- Carries a servo motor in the belt case of a robot's elbow and lets the belt be tensioned. Datum: the motor's axis; x points away from the driven pulley, which is 118 mm off.
- Motor: 60 mm square flange, spigot 50 x 3 mm, four 5.5 mm holes on a 70 mm circle at 45 degrees; 1.7 kg, 150 mm long. It hangs behind the plate, and its screws come from its own side.
- Case: an opening 72 mm (x) by 66 mm passes the motor. Four M5 threads stand at x = ±24, y = ±39.
- Room: a recess 92 mm high, ending at x = 39. The rim of the motor's pulley runs 7.5 mm above the case floor.
- Belt pull: 1.27 N m at a radius of 19.9 mm is 64 N, and about three times that at peak.
- Adjustment: 1.5 mm each way along x.

A flat plate does the whole job, so it is laser-cut from 5 mm S235, then drilled and tapped. Steel is chosen for the threads: the motor's M5 screws get six turns in 5 mm, with no nuts on the pulley's side.

The 3 mm spigot sits in a 50.2 mm hole and stays below the plate's upper face. The pulley's rim, 7.5 mm above the floor, runs 2.5 mm clear of the plate.

At 72 x 91 mm, the plate bridges the 66 mm opening and rests on 12.5 mm of floor at each end. It is free by 0.5 mm above and below in the recess.

Four slots, 5.5 mm wide with 3 mm between their end centres, give the 1.5 mm of travel each way. They lie along x, so the motor moves straight away from the driven pulley. At the end of travel, 1.5 mm remains to the recess wall.

CAD program (CadQuery, mm):

```python
"""J4 motor plate."""

import cadquery as cq

CLEAR = {3: 3.4, 4: 4.5, 5: 5.5, 6: 6.6, 8: 9, 10: 11, 12: 13.5, 16: 18}
MOTOR_PLATE_T = 5


def motor_plate(size, corner, spigot, circle, motor_screw, slots, screw):
    """Takes the motor by its spigot; the slots set the belt's tension."""
    return (
        cq.Workplane("XY")
        .rect(*size)
        .extrude(MOTOR_PLATE_T)
        .edges("|Z")
        .fillet(corner)
        .cut(cq.Workplane("XY").circle((spigot + 0.2) / 2).extrude(MOTOR_PLATE_T))
        .cut(cq.Workplane("XY").polarArray(circle / 2, 45, 360, 4).circle(motor_screw / 2).extrude(MOTOR_PLATE_T))
        .cut(cq.Workplane("XY").rarray(*slots, 2, 2).slot2D(3 + CLEAR[screw], CLEAR[screw]).extrude(MOTOR_PLATE_T))
    )


def make_j4_motor_plate():
    return motor_plate((72, 91), 9, spigot=50, circle=70, motor_screw=5, slots=(48, 78), screw=5)


result = make_j4_motor_plate()
```
